This is the glossy top of a robot's base, the floor of the slot its lidar looks through. Spilt drinks land on it, with electronics below. In mm: x from the centreline, y forward of the axle, z above the ground.

- Plate below: top at z 200, M4 nuts at x ±165, y ±160.
- Side covers: upper rim at z 210, 476 x 532, corners R100, ends bowed R892, sides R3992 with two 25 long flats that meet in a kink at mid-length, each leaning 0.7°.
- Posts, 20 across, pass at (±100, -140) and (±112, 140).
- Lidar: 56 across at (0, 205), on a base 82 x 60 that ends at z 226. For service it slides back and lifts out.
- Lid: 178 x 336, centred on y 37, screws at x ±83, y -80, 35 and 150. Its 2 thick foam seal, squeezed to 1.3, surrounds a 149 x 307 opening, except for a 58 wide break at the lidar.
- Cable tube: 28 outside, 24 bore, standing at (-158, 113).
- Stay below z 240, where the lidar's view begins.
- 3,000 a year.

A large glossy shell with wells, bosses and a tube socket is a moulding: PC-ABS from a polished cavity, with 3 mm walls.

Its rim follows the side covers with a 0.3 mm gap. From there the face slopes in by 16 mm over 20 mm of height, which sheds liquid outward and gives ample draft.

Four screw wells reach down to the plate, so short M4x8 screws do. The 148 x 306 window runs forward into a 58 mm slot round the lidar, which lets the lidar slide back and come out.

A plinth 2.5 mm high surrounds window and lidar, so a puddle on top doesn't reach the lid's seam. Six bosses rise 1.3 mm above it and stop the lid there, so the foam is squeezed by the right amount.

The tube stands 6 mm deep in a socket. Post holes are 22 mm, 1 mm clear all round, and open level with the top face; left bare, that gap lets a spilt drink run through to the electronics. So a closed-cell foam ring, 18 bore, 26 outside and 3 thick, is slipped down each post before the slot's roof goes on, and glued to the top face. It grips the post and ends at z 236. Stretched over the post it grows to 27.4 across at most, which still clears the plinth's corner by 0.4 mm. The screw wells fill too and can seep past bare screws, so the screw heads are bedded in silicone sealant, of a neutral-curing kind that spares the PC-ABS. It is renewed whenever the screws come out.

The model, in CadQuery:

```python
"""Shoulder."""

import math
import cadquery as cq

BODY = (246, 274, 108, 900, 4000, 0.7)
KINK_FLAT = 25
WALL = 3
PANEL = 2.5  # wall of the screw wells and the tube's socket
GAP = 0.3  # between neighbouring mouldings
DRAFT = math.tan(math.radians(1.5))
CLEAR = {3: 3.4, 4: 4.5, 5: 5.5, 6: 6.6, 8: 9}  # clearance holes, ISO 273 medium
MIDDLE_Z, MIDDLE_T = 197, 3
MIDDLE_TOP = MIDDLE_Z + MIDDLE_T
STAND_X = 112
REAR_POSTS = [(s * 100, -140) for s in (-1, 1)]
SLOT_POSTS = REAR_POSTS + [(s * STAND_X, 140) for s in (-1, 1)]
SLOT_POST_D = 20
LIDAR_Y = 205
LIDAR_D = 56
COVER_TOP = 210
SHOULDER_TOP, SHOULDER_INSETS = 233, (8, 24)
SHOULDER_SCREWS = [(sx * 165, sy * 160) for sx in (-1, 1) for sy in (-1, 1)]
SHOULDER_WELLS = (SHOULDER_SCREWS, MIDDLE_TOP + PANEL, SHOULDER_TOP, 11)
LID = (178, 336)
LID_LEDGE = 15
LID_SCREWS = [(s * 83, y) for y in (-80, 35, 150) for s in (-1, 1)]
SEAL_FITTED = 1.3
PLINTH_TOP = SHOULDER_TOP + 2.5
LID_Z = PLINTH_TOP + SEAL_FITTED
LID_Y = LIDAR_Y - LID[1] / 2
CHIMNEY = (-158, 113)
CHIMNEY_D = 28
CHIMNEY_WALL = 2
CHIMNEY_Z = SHOULDER_TOP - 6
CHIMNEY_SOCKET = ([CHIMNEY], CHIMNEY_Z, SHOULDER_TOP, CHIMNEY_D + 0.1)


def plan_centres(plan):
    """Centres of a plan's end arc, side arc and corner arc, in the first quadrant."""
    half_w, half_l, r, end_r, side_r, kink = plan
    cos, sin = math.cos(math.radians(kink)), math.sin(math.radians(kink))
    end = cq.Vector(0, half_l - end_r)
    side = cq.Vector(half_w - side_r * cos - KINK_FLAT * sin, KINK_FLAT * cos - side_r * sin)
    a, b, span = end_r - r, side_r - r, side - end
    turn = math.acos((a * a + span.Length**2 - b * b) / (2 * a * span.Length))
    heading = math.atan2(span.y, span.x) - turn
    return end, side, end + cq.Vector(math.cos(heading), math.sin(heading)) * a


def outline(plan, inset=0.0, z=0.0):
    """A rounded rectangle with bowed sides, of tangent arcs; two short flats meet in a kink on each side."""
    end, side, corner = plan_centres(plan)
    r, end_r, side_r = (radius - inset for radius in plan[2:5])
    kink = math.radians(plan[5])
    a, b = (corner + (corner - centre).normalized() * r for centre in (end, side))
    c = side + cq.Vector(math.cos(kink), math.sin(kink)) * side_r
    waist = plan[0] - inset / math.cos(kink)
    path = cq.Workplane("XY", origin=(0, 0, z)).moveTo(-a.x, a.y)
    for s in (1, -1):
        path = (
            path.radiusArc((s * a.x, s * a.y), end_r)
            .radiusArc((s * b.x, s * b.y), r)
            .radiusArc((s * c.x, s * c.y), side_r)
            .lineTo(s * waist, 0)
            .lineTo(s * c.x, -s * c.y)
            .radiusArc((s * b.x, -s * b.y), side_r)
            .radiusArc((s * a.x, -s * a.y), r)
        )
    return path.close().val()


def ruled(sections):
    """A solid through like sections of lines and coaxial arcs, with true planes and cones between them."""
    faces = [cq.Face.makeFromWires(sections[0]), cq.Face.makeFromWires(sections[-1])]
    for lower, upper in zip(sections, sections[1:]):
        for a in lower.Edges():
            middle, a0, a1 = a.positionAt(0.5), a.startPoint(), a.endPoint()
            b = min(upper.Edges(), key=lambda e: (e.positionAt(0.5) - middle).Length)
            b0, b1 = sorted((b.startPoint(), b.endPoint()), key=lambda p: (p - a0).Length)
            if a.geomType() == "LINE":
                faces.append(cq.Face.makeFromWires(cq.Wire.makePolygon([a0, a1, b1, b0], close=True)))
            else:
                centre = a.arcCenter()
                profile = cq.Wire.makePolygon([centre, a0, b0, cq.Vector(centre.x, centre.y, b0.z)], close=True)
                axis = (a0 - centre).cross(a1 - centre).normalized()
                wedge = cq.Solid.revolve(profile, [], math.degrees(a.Length() / a.radius()), centre, centre + axis)
                faces += [f for f in wedge.Faces() if f.geomType() == "CONE"]
    return cq.Solid.makeSolid(cq.Shell.makeShell(faces)).fix()


def stack(plan, rows):
    """A solid through (height, inset) rows of one outline."""
    return ruled([outline(plan, inset, z) for z, inset in rows])


def peg(at, way, d0, d1, length):
    """A boss, pin or hole from a point along a direction, with its diameter at each end."""
    return cq.Solid.makeCone(d0 / 2, d1 / 2, length, cq.Vector(*at), cq.Vector(*way))


def pad(at, size, r, depth, lean=DRAFT):
    """A rounded rectangle that narrows with its depth."""
    x, y, z = at
    return ruled(
        [
            cq.Workplane("XY", origin=(x, y, z + d))
            .rect(size[0] - 2 * r, size[1] - 2 * r)
            .offset2D(r - d * lean)
            .val()
            for d in (0, depth)
        ]
    )


def cups(spots, floor, top, d, w):
    """Screw wells that reach down from a cover's top to a plate."""
    high = top - floor + w / 2
    return [peg((x, y, floor - w), (0, 0, 1), d + 2 * w, d + 2 * w + 4 * DRAFT * high, high) for x, y in spots]


def shoulder_form(w):
    low, top = SHOULDER_INSETS
    body = stack(BODY, [(COVER_TOP + GAP - w, low + w), (COVER_TOP + 3 - w / 3, low + 0.03 + w), (SHOULDER_TOP - w, top + w / 2)])
    rise = PLINTH_TOP - SHOULDER_TOP  # a plinth keeps what is spilt from the lid's seam and the lidar
    return (
        cq.Workplane(obj=body)
        .union(cq.Workplane(obj=pad((0, LID_Y, SHOULDER_TOP - w), [size + 6 - 2 * w for size in LID], 10 - w, rise, 0.5)))
        .union(cq.Workplane(obj=peg((0, LIDAR_Y, SHOULDER_TOP - w), (0, 0, 1), LIDAR_D + 14 - 2 * w, LIDAR_D + 14 - 2 * w - rise, rise)))
    )


shoulder = shoulder_form(0).cut(shoulder_form(WALL))
for wells in (SHOULDER_WELLS, CHIMNEY_SOCKET):
    for cup in cups(*wells, PANEL):
        shoulder = shoulder.union(cup)
    for cup in cups(*wells, 0):
        shoulder = shoulder.cut(cup)
for x, y in LID_SCREWS:
    shoulder = (
        shoulder.union(peg((x, y, PLINTH_TOP), (0, 0, -1), 6.4, 5.9, 9))
        .union(peg((x, y, PLINTH_TOP), (0, 0, 1), 6.4, 6.2, SEAL_FITTED))
        .cut(peg((x, y, LID_Z), (0, 0, -1), 2.4, 2.2, 8.3))
    )

# foam rings on the top face seal the posts
holes = (
    cq.Workplane("XY", origin=(0, 0, MIDDLE_Z))
    .pushPoints(SLOT_POSTS)
    .circle((SLOT_POST_D + 2) / 2)
    .pushPoints(SHOULDER_SCREWS)
    .circle(CLEAR[4] / 2)
    .pushPoints([CHIMNEY])
    .circle(CHIMNEY_D / 2 - CHIMNEY_WALL)
    .extrude(50)
)
slot = (
    cq.Workplane("XY", origin=(0, LIDAR_Y - LID_LEDGE, MIDDLE_Z))
    .slot2D(2 * LID_LEDGE + LIDAR_D + 2, LIDAR_D + 2, 90)
    .extrude(50)
)
# the lidar slides back into this window and is lifted out
window = (
    cq.Workplane("XY", origin=(0, LID_Y, MIDDLE_Z))
    .rect(LID[0] - 2 * LID_LEDGE, LID[1] - 2 * LID_LEDGE)
    .extrude(50)
    .edges("|Z")
    .fillet(6)
)
shoulder = shoulder.cut(holes).cut(window.union(slot))

result = shoulder
```
